A clear acrylic dome closes the camera end of an underwater housing. This part holds the dome's rim against its seal.

Datum: the housing's flat sealing face, on the axis.
- Dome: rim 116 mm across and 4.5 mm thick, lying on the face. Above the rim the dome is 100 mm across.
- Housing: 130 mm across, with six M3 threads on a 122 mm circle, 7 mm deep.
- An O-ring under the rim must stay fully squeezed.
- Depth pressure pushes the dome inward. A relief valve allows 0.1 MPa the other way, about 1,000 N on the dome.
- The camera sits on the axis 5 mm above the face and must see freely to 80 degrees off the axis.
- Acrylic cracks where metal presses on a point or an edge.

Sea water; 100 a year.

The dome needs even pressure all round its rim, so I use a full ring, turned from heavy aluminium tube and anodised. Six 3.4 mm holes match the housing.

A recess of 116.3 mm takes the rim with 0.15 mm to spare all round. It is cut so that the underside stays 0.2 mm above the housing when the ring rests on the rim. The screws therefore press on the acrylic and not on the housing, and the O-ring stays squeezed. The inner edge is 102 mm across and keeps 1 mm away from the dome's wall. Its lower corner lies on the acrylic, which can crack under a sharp edge, so that corner has a 0.5 mm round.

The ring's top stands 8 mm above the sealing face, with 3.5 mm of metal over the rim. 1,000 N spread over the 364 mm round the rim is 2.7 N/mm. With a 7 mm lever to the screws that bends the lip with under 10 MPa.

Seen from the camera, the top edge stands only 3 mm up at 51 mm out, about 3 degrees. The heads of the M3 socket screws are 3 mm high and stand 6 mm up at 58 mm out, about 6 degrees, so the view stays free to 84 degrees.

CAD program (build123d, mm):

```python
"""Dome ring."""

import math
from build123d import *

CLEAR = {2: 2.4, 2.5: 2.9, 3: 3.4, 4: 4.5, 5: 5.5, 6: 6.6, 8: 8.2, 10: 10.2}  # clearance holes; 8 and 10 are for sealed fittings
BREAK = 0.5  # chamfer on turned edges


def ring(radius, count, start=0):
    return [(radius * math.cos(a := math.radians(start + k * 360 / count)), radius * math.sin(a)) for k in range(count)]


HULL_D = 130
RIM_SCREWS = 6
RIM_IN = 4
HULL_CAP_T = 8
DOME_R = 50
DOME_RIM_R = 58
DOME_RIM_T = 4.5


def rounded(corners):
    """A face through corners (x, y) or (x, y, radius)."""
    with BuildLine() as edge:
        FilletPolyline([c[:2] for c in corners], radius=[c[2] if len(c) > 2 else 0 for c in corners], close=True)
    return Face(Wire(edge.edges()))


def turned(corners):
    """The half section of a round piece, from corners (r, z)."""
    return Plane.XZ * rounded(corners)


def rim_holes(d):
    return ring(d / 2 - RIM_IN, RIM_SCREWS, 90)


DOME_RING = [(DOME_R + 1, HULL_CAP_T - BREAK), (DOME_R + 1 + BREAK, HULL_CAP_T), (HULL_D / 2 - BREAK, HULL_CAP_T), (HULL_D / 2, HULL_CAP_T - BREAK), (HULL_D / 2, 0.2 + BREAK), (HULL_D / 2 - BREAK, 0.2),
             (DOME_RIM_R + 0.45, 0.2), (DOME_RIM_R + 0.15, 0.5), (DOME_RIM_R + 0.15, DOME_RIM_T), (DOME_R + 1, DOME_RIM_T, 0.5)]  # the last corner is round, because it lies on the acrylic

with BuildPart() as clamp:
    revolve(turned(DOME_RING))
    with Locations(*rim_holes(HULL_D)):
        Hole(CLEAR[3] / 2)

result = clamp.part
```
